If a crawler's lower chain climbs off its rollers in a turn, a guide beside it has to stop it from leaving sideways, with about 6 kN against one guide. Take the chain's centreline and the underside of the track beam's foot bar as datum. The links' outer faces run at 63 mm, with 3 mm of side play, and their upper edges 110 mm below the bar; one longer pin reaches out to 74 mm. A chain that has climbed lies under the rollers' flanges, which are 13 mm high, and so runs 13 mm lower.

The bar has two M16 threads, 111 mm out and 100 mm apart along the track. The feet of the neighbouring rollers leave 176 mm between them. The guide works in mud and stones, may be bent by an accident, and must be replaceable on site; 240 a year.

The guide has to hang from the bar and stand beside the links, which is the shape of a rolled angle. A 130 × 65 × 10 mm section in S355 fits. Its long leg reaches 20 mm below the links' upper edges, and still 7 mm below them once the chain has climbed.

I set its face at 79 mm. The long pin comes to 74 + 3 = 77 mm at full side play and passes with 2 mm to spare. A length of 170 mm leaves 3 mm to each roller foot.

With 6 kN on those last 7 mm, about 122 mm below the middle of the flange, the moment is 0.73 kN m. The flange is weakest across its two 17.5 mm holes, where 135 mm of width remain: 0.73 × 10⁶ / 2,250 = 324 MPa. That is under yield, but close, which is fair for a stop that seldom works.

It is sawn, drilled and painted, and two bolts change it.

CAD program (CadQuery, mm):

```python
"""Chain guide. x runs outward from its face, which stands 79 mm from the chain's centreline; y runs down from the bar's underside, and z along the track."""

import cadquery as cq

GUIDE = (65, 130, 10)
GUIDE_LENGTH = 170
GUIDE_X, GUIDE_BOLT_X, GUIDE_BOLT_Y = 79, 111, 50  # the master pin's tail passes between the guides
GUIDE_HOLE = 17.5

wide, high, wall = GUIDE
guide = (
    cq.Workplane("XY")
    .polyline([(0, 0), (wide, 0), (wide, wall), (wall, wall), (wall, high), (0, high)])
    .close()
    .extrude(GUIDE_LENGTH / 2, both=True)
)
holes = (
    cq.Workplane("ZX")
    .pushPoints([(z, GUIDE_BOLT_X - GUIDE_X) for z in (GUIDE_BOLT_Y, -GUIDE_BOLT_Y)])
    .circle(GUIDE_HOLE / 2)
    .extrude(wall)
)

result = guide.cut(holes)
```
